Eight soft silicone lines, 1.6 mm outside and 0.8 bore, run side by side under a flat painted steel panel, from the pumps to the needles of a dispenser. We need a clip that holds all eight against the panel without shutting their bores. The operator must be able to take lines out and put them back by hand, without threading their ends through and without loosening anything.

Each clip has one M3 nut in the panel to fix to, and the screw's head is 5.7 across. Reagent may drip on it. Three go in each machine, 180 a year.

Lines that go in sideways need a clip open at one end, so this is a finger on a foot. The lines lie in one layer under it at 1.8 mm pitch, 14.4 mm for eight.

The gap is 1.3 mm. That pinches a 1.6 mm line by 0.3, enough to hold it while the 0.8 bore stays open. At the tip a rounded lip narrows the gap to 0.8 to keep the lines in, and a sloping nose beyond it leads them under. Two line walls pressed flat make 0.8 mm, so a line squeezed flat just passes. The finger, 3.2 thick and 6.4 wide, hardly has to bend.

Acetal slides well on silicone and stands drips. The profile is milled from plate; 180 a year don't justify a mould. The foot is 6.4 square, just larger than the screw's head.

CAD program (CadQuery, mm):

```python
"""Line clip, drawn upside down: z = 0 is the panel's underside, z points down from it in the machine, and the screw's axis runs through the origin."""

import cadquery as cq

CLEAR = {3: 3.4, 4: 4.5, 5: 5.5}  # clearance holes for metric screws, by thread size
LINE_PITCH = 1.8
GRIP_W, GRIP_H, GRIP_GAP, GRIP_LIP = 6.4, 4.5, 1.3, 0.5  # a clip's foot, the gap under its finger, and the lip that keeps the lines in
LINE_ORDER = (2, 7, 8, 4, 3, 6, 5, 1)  # the pumps' lines in each clip, from its foot to its tip

lines = len(LINE_ORDER)

root, tip = GRIP_W / 2, GRIP_W / 2 + lines * LINE_PITCH
nose = tip + 1.8

# (x, z) or (x, z, radius)
corners = [(-root, 0), (root, 0), (root, GRIP_GAP, 0.8), (tip, GRIP_GAP, 0.8), (tip + 0.6, GRIP_GAP - GRIP_LIP - 0.1, 0.3),
           (nose, GRIP_GAP + GRIP_LIP, 0.5), (nose, GRIP_H, 1.5), (-root, GRIP_H)]

grip = cq.Workplane("XZ").polyline([c[:2] for c in corners]).close().extrude(GRIP_W / 2, both=True)
for x, z, *radius in corners:
    if radius:
        grip = grip.edges(cq.selectors.NearestToPointSelector((x, 0, z))).fillet(radius[0])

grip = grip.faces("<Z").workplane(origin=(0, 0, 0)).hole(CLEAR[3])

result = grip
```
